If control fails, a robot's shoulder must be stopped mechanically at 107° either side of its middle position. Design the fixed piece that the moving link runs against. Heights are from the front of the reducer's flange, angles from the middle position.
- Fixed side: two M5 threads at ±15° and a hardened 5 mm pin at 0°, standing 5 mm high, all on a radius of 66 mm.
- Moving side, of cast aluminium A356-T6: a face at 6.5 mm with a groove 10 mm wide on the same radius. Its floor is at 14 mm, and its round ends are centred at ±134°.
- Nothing may touch the groove before the stop.
- Load: 485 N m about the joint axis, rare, either way.
- Inside a closed, greased joint.
- Yearly need: 200.

485 N m at 66 mm is 7.3 kN, and it arrives on a face only a few millimetres high. That calls for steel: 42CrMo4, milled, hardened and tempered to 43 HRC, reamed and blackened.

The groove's ends lie at 134° and the link must stop at 107°, so the centres of the lug's ends lie 27° to each side. Its ends are rounded like the groove's. It is 9.4 mm wide, which leaves 0.3 mm on each side, and 13.5 mm high, 0.5 mm short of the floor. Each end then bears over 7 x 9.4 mm, at about 110 MPa, which is below the cast link's yield of about 165 MPa.

Between the two teeth the lug is cut down to a saddle 8.5 mm thick and 48 mm long. The M5 heads lie there, inside the groove's depth, and clear its floor by 0.5 mm. The pin fits a hole reamed to 5.03 mm and takes the force in shear, 7.3 kN over 19.6 mm², or about 370 MPa. The screws have 5.2 mm holes, so they only hold the lug down.

Bending sets the saddle's thickness and its steel's hardness. The link pushes on a tooth 10 mm up. A saddle only 5 mm thick has its middle 7.5 mm below that, and would be bent with 55 N m. Beside the screw holes only 4.2 x 5 mm of its section would be left, and the stress there would be over 3,000 MPa. At 8.5 mm, bending with 42 N m and the thrust of 7.3 kN add up to about 1,040 MPa beside the holes. As usually quenched and tempered, 42CrMo4 yields at about 900 MPa, which is too little; at 43 HRC it yields at about 1,250 MPa. The screws are M5 x 35, 5 mm longer than a 5 mm saddle would take.

The model, in build123d:

```python
"""Stop lug 32, of 42CrMo4 at 43 HRC. The reducer's dowel takes the stop's load in shear, and two flange screws hold the lug down."""

import math
from collections import namedtuple
from build123d import *

PIN_PLAY = 0.03
JOINT_GAP = 0.5
STOP_ARC, STOP_FOOT, STOP_PLAY = 54, 8.5, 0.3  # a steel lug on the reducer runs in a groove of the next link; its foot is thick enough to bear the bending
PIN_ANGLE = 15
THREAD_PITCH = {2: 0.4, 2.5: 0.45, 3: 0.5, 4: 0.7, 5: 0.8, 6: 1, 8: 1.25}
CLEARANCE = {2: 2.4, 2.5: 2.9, 3: 3.4, 4: 4.5, 5: 5.5, 6: 6.6, 8: 9}


# Z points to the output, and z = 0 is the seat of the reducer's flange; stop_w is the width of the groove
Drive = namedtuple("Drive", "flange_t circle screw out_z stop_w")
D32 = Drive(flange_t=11, circle=132, screw=5, out_z=25, stop_w=10)
UP, DOWN = (Align.CENTER, Align.CENTER, Align.MIN), (Align.CENTER, Align.CENTER, Align.MAX)
FLIP = Rot(180, 0, 0)
Holes = namedtuple("Holes", "kind d depth places")


def polar(r, angle):
    return r * math.cos(math.radians(angle)), r * math.sin(math.radians(angle))


def circle(r, count, z=0, start=0, frame=Pos(), flip=False):
    return [frame * Pos(*polar(r, start + 360 * k / count), z) * (FLIP if flip else Pos()) for k in range(count)]


def drill(*patterns):
    """Cuts hole patterns into the part that is being built."""
    for kind, d, depth, places in patterns:
        with Locations(*(p * Pos(0, 0, -depth) for p in places)):
            Cylinder((CLEARANCE[d] if kind == "sunk" else d) / 2, depth + 0.3, align=UP, mode=Mode.SUBTRACT)
            if kind in ("blind tap", "sunk tap"):
                Cylinder((d - THREAD_PITCH[d]) / 2, 3 * THREAD_PITCH[d], align=DOWN, mode=Mode.SUBTRACT)
        if kind == "sunk":
            with Locations(*(p * Pos(0, 0, 1) for p in places)):
                Cone(d / 2, 1.12 * d + 1.2, 0.62 * d + 1.2, align=DOWN, mode=Mode.SUBTRACT)
        if kind == "sunk tap":
            with Locations(*places):
                Cylinder(1.12 * d + 0.2, 1, align=UP, mode=Mode.SUBTRACT)
                Cone(d / 2, 1.12 * d + 0.2, 0.62 * d + 0.2, align=DOWN, mode=Mode.SUBTRACT)


def stop_saddle(d):
    """Half the length between the two teeth of a stop lug, where its screw heads lie."""
    return polar(d.circle / 2, PIN_ANGLE)[1] + 0.7 * d.stop_w


def stop_lug_holes(d):
    top = d.flange_t + STOP_FOOT
    return [Holes("drill", d.screw + 0.2, STOP_FOOT, [Pos(*polar(d.circle / 2, side * PIN_ANGLE), top) for side in (-1, 1)]),
            Holes("ream", d.screw + PIN_PLAY, STOP_FOOT, circle(d.circle / 2, 1, top))]


d = D32

r, half = d.circle / 2, d.stop_w / 2 - STOP_PLAY
with BuildPart() as lug:
    with BuildSketch(Plane.XY.offset(d.flange_t)):
        SlotArc(Edge.make_circle(r, start_angle=-STOP_ARC / 2, end_angle=STOP_ARC / 2), d.stop_w)
        Circle(r + half, mode=Mode.INTERSECT)
        Circle(r - half, mode=Mode.SUBTRACT)
    extrude(amount=d.out_z - JOINT_GAP - d.flange_t)
    with Locations((r, 0, d.flange_t + STOP_FOOT)):
        Box(r, 2 * stop_saddle(d), d.out_z, align=UP, mode=Mode.SUBTRACT)
    drill(*stop_lug_holes(d))

result = lug.part
```
